A clear plastic case with the motor controllers hangs in front of the robot's centre tower, on two brackets, one each side. Datum: the tower's middle, at the height of the case floor's underside. The tower is two 19.05 mm square tubes side by side, 50.1 mm over their outer faces, which can be drilled for M4 bolts. The case floor is 3 mm thick and has M3 holes 57.5 and 137.5 mm ahead of the datum, 29.8 mm to each side. The case's front is 177.5 mm ahead. A hand may press down with 50 N on the front end of one bracket. Indoors; two a year.

This is a cantilever, so the section stands on edge: 9.525 mm wide and 15.875 mm high, 6063 tube with 1.5 mm walls. Laid against the tower's outer face, its middle comes 29.8 mm from the centre, right under the case's holes.

Two M4 bolts clamp it to the tower. They are 9 mm apart lengthwise and 6 mm in height, which gives 10.8 mm between them within a 19 mm upright. The arm is sawn to 226 mm, from the tower's rear face to 216.5 mm ahead of the datum.

With 50 N at the tip, the front bolt's hole sees 50 x 212 = 10.6 N m, or 50 MPa. The two bolts resist the turning moment with about 1 kN each, which is 83 MPa on the walls.

Two upright 3.4 mm holes take the case's M3 bolts.

They go through top and bottom, in the middle of the arm's width, 57.5 and 137.5 mm ahead of the datum. Two 4.5 mm holes through both sides take the M4 bolts: one 4.5 mm ahead of the datum and 10.9 mm below it, the other 4.5 mm behind and 4.9 mm below. Without these four holes, a bare tube can't be bolted to the tower or the case.

The part in OpenSCAD (millimetres):

```openscad
// Case arm. The origin is the tube's middle, 103.5 mm ahead of the brief's datum, 7.9 mm below it and 29.8 mm to the side; x runs to the rear, z up.

$fn = 96;

T10 = 9.525;
T15 = 15.875;
T20 = 19.05;
WALL = 1.5;  // tube wall
TOWER_Y = -103.5;
CASE_ARM_FRONT = -320;

w = T10;
h = T15;
length = TOWER_Y + T20 / 2 - CASE_ARM_FRONT;
DATUM_X = (length - T20) / 2;  // tower's middle along the arm
eps = 0.1;

module tube() {
    difference() {
        cube([length, w, h], center = true);
        cube([length + 2 * eps, w - 2 * WALL, h - 2 * WALL], center = true);
    }
}

// each cutter starts and ends outside the tube
module holes() {
    for (ahead = [57.5, 137.5])  // for the case's M3 bolts
        translate([DATUM_X - ahead, 0, 0])
            cylinder(d = 3.4, h = 2 * T15, center = true);
    for (k = [-1, 1])  // for the tower's M4 bolts
        translate([DATUM_X + k * 4.5, 0, k * 3])
            rotate([90, 0, 0])
                cylinder(d = 4.5, h = 2 * T15, center = true);
}

difference() {
    tube();
    holes();
}
```
